Support the free end of a ball screw and stop the carriage there. 500 a year. x runs inward from the body's far end, y from the centreline, z from the mounting face.

- Seats at z = 16 between shoulders at y ±50, floor at z = 11 within y ±28.5: M5 at x = 26, 5 mm dowels at x = 16, all y ±44.
- Screw axis z = 35.5; bearing 32 x 9 at x = 14 to 23, sliding 0.5 either way with temperature.
- The carriage stops at x = 50 on buffers 16 x 15, M4, at y ±38, z = 48: 6.4 kN together, giving 5.9. Its 58 mm nut flange, with screws, leads it by 16.
- Side covers roof y beyond ±40 from z = 57.5; a steel band passes at z = 61.5.
- The band hangs on a bar 8 x 8 x 78, centred at z = 56.9, x = -0.8 to 7.2, moving 0.8 inward. Two 4 mm shoulder screws at y ±29 guide it; springs 6.4 across, 10.6 long, push it outward.
- End plate: M4 at y ±28, z = 42.

The buffers leave 50 - 15 = 35 mm of length, and three things share it. From the inner face, a recess 59 wide and 9 deep lets the nut's flange and screws in: at full squeeze they reach x = 28.1, and the recess ends at 26. Behind it runs a plain 32 bore, open to the far end, in which the bearing slides. At the top, a step 8 deep takes the bar, with two 6.8 spring bores and 4.2 guide holes behind it.

The buffers push 32 above the soles. The two M5 screws stand 26 from the tipping edge and each hold 6,400 x 32 / 26 / 2 = 3.9 kN, so they sit toward the inner face. Dowels in a hole and a crosswise slot take the push.

It is milled from 6061-T6, and the bore is cut from the soles so that it meets the screw's height. The top stays 0.3 under the band.

The model, in build123d:

```python
"""Floating seat. The bearing slides in its plain bore as the screw warms; the recess clears the nut's screws while the buffers give."""

import math
from typing import NamedTuple
from build123d import *

LENGTH = 1382
AXIS_Z = 35.5
HOME, STROKE = 162, 1100  # HOME: the carriage's centre with the flag in the home sensor
OVERRUN = 8
SEAT_Z = 16
UPSTAND_Z = (40.5, 57.5)
LEDGE_Z = UPSTAND_Z[1]
BED_Z = 61.5
FOLD_R = 0.6
BAR_W, BAR_LAP, BAR_TRAVEL = 8, 0.8, 0.8  # the square tension bar, how far it holds the band into the far plate, and its travel inward
BAR_Z = BED_Z - FOLD_R - BAR_W / 2
BAR_ROOM_L, BAR_ROOM_Z = BAR_W - BAR_LAP + BAR_TRAVEL, 52.6
GUIDE_Y = 29
GUIDE_D = 4
SPRING_L = 10.6
SPRING_SEAT = BAR_W - BAR_LAP + SPRING_L
RAIL_Y = 42.5
RAIL_W = 15
SHOULDER_Y = RAIL_Y + RAIL_W / 2
SADDLE_L = 124
BUFFER_L = 15
BUFFER_Y = 38
BUFFER_Z = 48
BUFFER_STUD = 7
HOUSING_L = HOME - OVERRUN - SADDLE_L / 2 - BUFFER_L
FLOAT_L = LENGTH - (HOME + STROKE + OVERRUN + SADDLE_L / 2 + BUFFER_L)
BODY_Y = 39
FLANK_TOP = LEDGE_Z - 0.5
FOOT_Y, FOOT_SCREW_Y, FOOT_SCREW_SINK = SHOULDER_Y - 0.05, 44, 5.5
BELLY_Y, BELLY_Z = 28, 12
BEARING_D = 32
FLOAT_TOP, FLOAT_RECESS_D, FLOAT_RECESS = BED_Z - 0.3, 59, 9
DOWEL_D, DOWEL_L, DOWEL_SLOT_L = 5, 12, 7  # of each pair of dowels, one enters a reamed hole and the other a slot
LEAD_IN = 0.5
UP = (0, 0, 1)
DOWN = (0, 0, -1)
FORTH = (1, 0, 0)
BACK = (-1, 0, 0)
BOTH = (1, -1)
PITCH = {2.5: 0.45, 3: 0.5, 4: 0.7, 5: 0.8, 6: 1}
MOUTH, POINT_ANGLE = 0.3, 140


class Holes(NamedTuple):
    """A pattern of like holes: tapped, reamed or drilled, from the points `at` along `way`."""
    kind: str
    d: float
    depth: float
    way: tuple
    at: list
    end: str = "point"  # point, flat or through
    counterbore: tuple = ()  # diameter, depth
    countersink: float = 0
    sharp: bool = False  # without a chamfer, where a narrow shoulder bears on its rim

    @property
    def drill_d(self):
        return {"tapped": round(self.d - PITCH.get(self.d, 0), 2), "reamed": self.d - 0.2, "drilled": self.d}[self.kind]

    @property
    def drill_depth(self):
        if self.end == "through" or self.kind == "drilled":
            return self.depth
        return self.depth + (1.6 * PITCH[self.d] if self.kind == "tapped" else 0.8)

    @property
    def mouth_d(self):
        return self.countersink or (0 if self.kind == "drilled" or self.sharp else self.d + 2 * MOUTH)


class Dowels(NamedTuple):
    """Where two dowels enter a piece along `way`: a reamed hole places it, and a slot that points at the hole keeps it from turning."""
    way: tuple
    hole_at: tuple
    slot_at: tuple

    @property
    def hole(self):
        return Holes("reamed", DOWEL_D, DOWEL_HOLE, self.way, [self.hole_at])

    @property
    def along(self):
        return (Vector(self.hole_at) - Vector(self.slot_at)).normalized()


def pairs(xs, y, z):
    return [(x, s * y, z) for x in xs for s in BOTH]


HOUSING_SCREWS_X = (20, 60)
FLOAT_SCREW_X = 26
FLOAT_DOWEL_X = 16
FAR_SCREW_Y = 28
FAR_SCREW_Z = 42
DOWEL_HOLE = DOWEL_L / 2 + 0.5
HOUSING_FEET = Holes("drilled", 5.5, FLANK_TOP - SEAT_Z, DOWN, pairs(HOUSING_SCREWS_X, FOOT_SCREW_Y, FLANK_TOP), "through", (9, FOOT_SCREW_SINK))
HOUSING_BUFFERS = Holes("tapped", 4, BUFFER_STUD + 1.5, BACK, pairs([HOUSING_L], BUFFER_Y, BUFFER_Z))
FLOAT_FEET = HOUSING_FEET._replace(at=pairs([FLOAT_SCREW_X], FOOT_SCREW_Y, FLANK_TOP))
FLOAT_DOWELS = Dowels(UP, *pairs([FLOAT_DOWEL_X], -FOOT_SCREW_Y, SEAT_Z))
SPRING_BORES = Holes("drilled", 6.8, SPRING_SEAT - BAR_ROOM_L, FORTH, pairs([BAR_ROOM_L], GUIDE_Y, BAR_Z), "flat")
GUIDE_HOLES = Holes("drilled", GUIDE_D + 0.2, FLOAT_L - SPRING_SEAT, BACK, pairs([FLOAT_L], GUIDE_Y, BAR_Z), "through", countersink=GUIDE_D + 0.2 + 2 * MOUTH)
FLOAT_BUFFERS = HOUSING_BUFFERS._replace(at=pairs([FLOAT_L], BUFFER_Y, BUFFER_Z))
FLOAT_END_THREADS = Holes("tapped", 4, 9, FORTH, pairs([0], FAR_SCREW_Y, FAR_SCREW_Z))


def facing(at, way):
    """The place of a screw or a hole that points along `way`."""
    return Location(Plane(origin=at, z_dir=tuple(-w for w in way)))


def turned(*outline):
    """A solid of revolution about z from (radius, z) corners."""
    with BuildPart() as part:
        with BuildSketch(Plane.XZ):
            Polygon(*outline, align=None)
        revolve(axis=Axis.Z)
    return part.part


def cut_holes(*patterns):
    """Cuts patterns of holes in the part that is being built."""
    for h in patterns:
        r, core = h.d / 2, h.drill_d / 2
        if h.counterbore:
            outline = [(h.counterbore[0] / 2, 0), (h.counterbore[0] / 2, -h.counterbore[1]), (r, -h.counterbore[1])]
        else:
            outline = [(h.mouth_d / 2, 0), (r, r - h.mouth_d / 2)] if h.mouth_d else [(r, 0)]
        outline.append((r, -h.depth))
        if h.drill_depth > h.depth:
            outline += [(core, -h.depth), (core, -h.drill_depth)]
        point = core / math.tan(math.radians(POINT_ANGLE / 2)) if h.end == "point" else 0
        hole = turned((0, 0), *outline, (0, -h.drill_depth - point))
        with Locations(*[facing(at, h.way) for at in h.at]):
            add(hole, mode=Mode.SUBTRACT)


def cut_dowel_seats(dowels):
    """Cuts the hole and the slot for a pair of dowels in the part that is being built."""
    with BuildPart() as slot:
        with BuildSketch():
            SlotOverall(DOWEL_SLOT_L + 2 * MOUTH, DOWEL_D + 2 * MOUTH)
        extrude(amount=MOUTH, taper=45)
        with BuildSketch():
            SlotOverall(DOWEL_SLOT_L, DOWEL_D)
        extrude(amount=DOWEL_HOLE)
    with Locations(Plane(dowels.slot_at, x_dir=dowels.along, z_dir=dowels.way)):
        add(slot.part, mode=Mode.SUBTRACT)
    cut_holes(dowels.hole)


def span(u0, u1, v0, v1, radius=0, mode=Mode.ADD):
    """A rectangle between these edges, in the sketch that is being drawn."""
    with Locations(((u0 + u1) / 2, (v0 + v1) / 2)):
        if radius:
            RectangleRounded(abs(u1 - u0), abs(v1 - v0), radius, mode=mode)
        else:
            Rectangle(abs(u1 - u0), abs(v1 - v0), mode=mode)


def axial_bore(x, way, *outline):
    """Cuts a bore on the screw's axis from the face at x; outline: (diameter, depth) corners."""
    bore = turned((0, 0), *[(d / 2, -depth) for d, depth in outline], (0, -outline[-1][1]))
    with Locations(facing((x, 0, AXIS_Z), way)):
        add(bore, mode=Mode.SUBTRACT)


def with_lead_in(d, depth):
    return (d + 2 * LEAD_IN, 0), (d, LEAD_IN), (d, depth)


def pillow_block(length, top, belly_from):
    """It stands on the rail seats, between the shoulders, and rises between the side covers to the band."""
    with BuildPart() as part:
        with BuildSketch(Plane.YZ):
            span(-FOOT_Y, FOOT_Y, SEAT_Z, FLANK_TOP)
            span(-BODY_Y, BODY_Y, FLANK_TOP, top)
        extrude(amount=length)
        with BuildSketch(Plane.XY.offset(BELLY_Z)):
            span(belly_from, length, -BELLY_Y, BELLY_Y)
        extrude(amount=SEAT_Z - BELLY_Z)
    return part.part


with BuildPart() as part:
    add(pillow_block(FLOAT_L, FLOAT_TOP, 0))
    axial_bore(FLOAT_L, BACK, (FLOAT_RECESS_D, 0), (FLOAT_RECESS_D, FLOAT_RECESS))
    axial_bore(FLOAT_L - FLOAT_RECESS, BACK, *with_lead_in(BEARING_D, FLOAT_L - FLOAT_RECESS))
    with BuildSketch(Plane.XY.offset(BAR_ROOM_Z)):  # room for the tension bar
        span(0, BAR_ROOM_L, -FOOT_Y, FOOT_Y)
    extrude(amount=FLOAT_TOP - BAR_ROOM_Z, mode=Mode.SUBTRACT)
    cut_holes(FLOAT_FEET, FLOAT_BUFFERS, FLOAT_END_THREADS, SPRING_BORES, GUIDE_HOLES)
    cut_dowel_seats(FLOAT_DOWELS)

result = part.part
```
